The cylinder that swings a robot hand's thumb needs an anchor for its rear eye on the palm frame.

Use the eye's pin as datum: z along the pin, x toward the cylinder's rod, y away from the frame. The eye is 3 mm thick, 2.3 mm in radius and bored 2.03 for a 2 mm m6 pin, 6 mm long with a 0.35 mm lead-in at one end. The cylinder rocks about 2.5 degrees toward the frame; its 10 mm barrel starts at x 5, and the eye's neck widens evenly to 6 mm in y there.

The frame offers a pocket 0.8 mm deep with its floor at y -6.6. Its walls stand at x -5.06 and 2.46, and at z ±10.2. In the floor are two M2 threads, 3.2 mm deep, at x -3, z ±5.6. A cover lies above, so stay below y 6.

The drive pushes or pulls with up to 225 N along x. Dry indoor use; 100 hands a year, one in each.

At 225 N, 6.6 mm above the floor, the lug wants to tip: 1,485 N mm. When the cylinder pushes, it tips over the rear edge at x -5, only 2 mm behind the screws, so each M2 pulls 1,485 / (2 x 2) = 371 N, or about 180 MPa. The screws stand that. The pocket's wall takes the thrust itself, so they are not sheared.

That leaves a simple shape: a foot 7.4 x 15.8 mm and 2.5 thick, which fits the pocket with 0.06 mm on each side in x, and an upright 6.4 mm wide between the screws. A 3.1 mm slot takes the eye with 0.1 to spare, and its floor clears the round of the eye by 0.6 mm. The widening neck comes closer: at the lug's front edge it passes the floor by 0.25 mm, and by 0.13 mm when the cylinder has rocked. Each cheek is 1.65 mm thick, and the pin reaches 1.45 mm into it. At the end with the lead-in 1.1 mm of that bears, at 112 / (2 x 1.1) = 51 MPa, which 7075 carries easily; the pin is pressed into 1.98 mm holes.

I mill it from 7075, tumble it and anodise it.

The part in CadQuery (millimetres):

```python
"""Swing lug."""

import cadquery as cq

PIN_TIGHT = 1.98
CLEAR = {1.6: 1.8, 2: 2.2, 2.5: 2.7, 3: 3.4}
LUG_W = 6.4
LUG_SLOT = 3.1
FRAME_FRONT = 4
SEAT = 0.8
SWING_REAR_Y, SWING_LUG_X, SWING_LUG_FOOT, SWING_LUG_SCREW = 9.8, (-5, 2.4), 2.5, (-3, 5.6)

foot, reach = FRAME_FRONT - SEAT - SWING_REAR_Y, SWING_LUG_SCREW[1] + 2.3
width = SWING_LUG_X[1] - SWING_LUG_X[0]
corner = (SWING_LUG_X[0], foot, 0)

base = cq.Workplane("XY", origin=corner).box(
    width, SWING_LUG_FOOT, 2 * reach, centered=(False, False, True)
)
block = cq.Workplane("XY", origin=corner).box(
    width, 2.4 - foot, LUG_W, centered=(False, False, True)
)
slot = cq.Workplane("XY", origin=(-10, -2.9, 0)).box(
    20, 12.9, LUG_SLOT, centered=(False, False, True)
)
pin = cq.Workplane("XY").circle(PIN_TIGHT / 2).extrude(10, both=True)
screws = (
    cq.Workplane("XZ", origin=(0, foot, 0))
    .pushPoints([(SWING_LUG_SCREW[0], side * SWING_LUG_SCREW[1]) for side in (-1, 1)])
    .circle(CLEAR[2] / 2)
    .extrude(-60)
)

result = base.union(block).cut(slot).cut(pin).cut(screws)
```
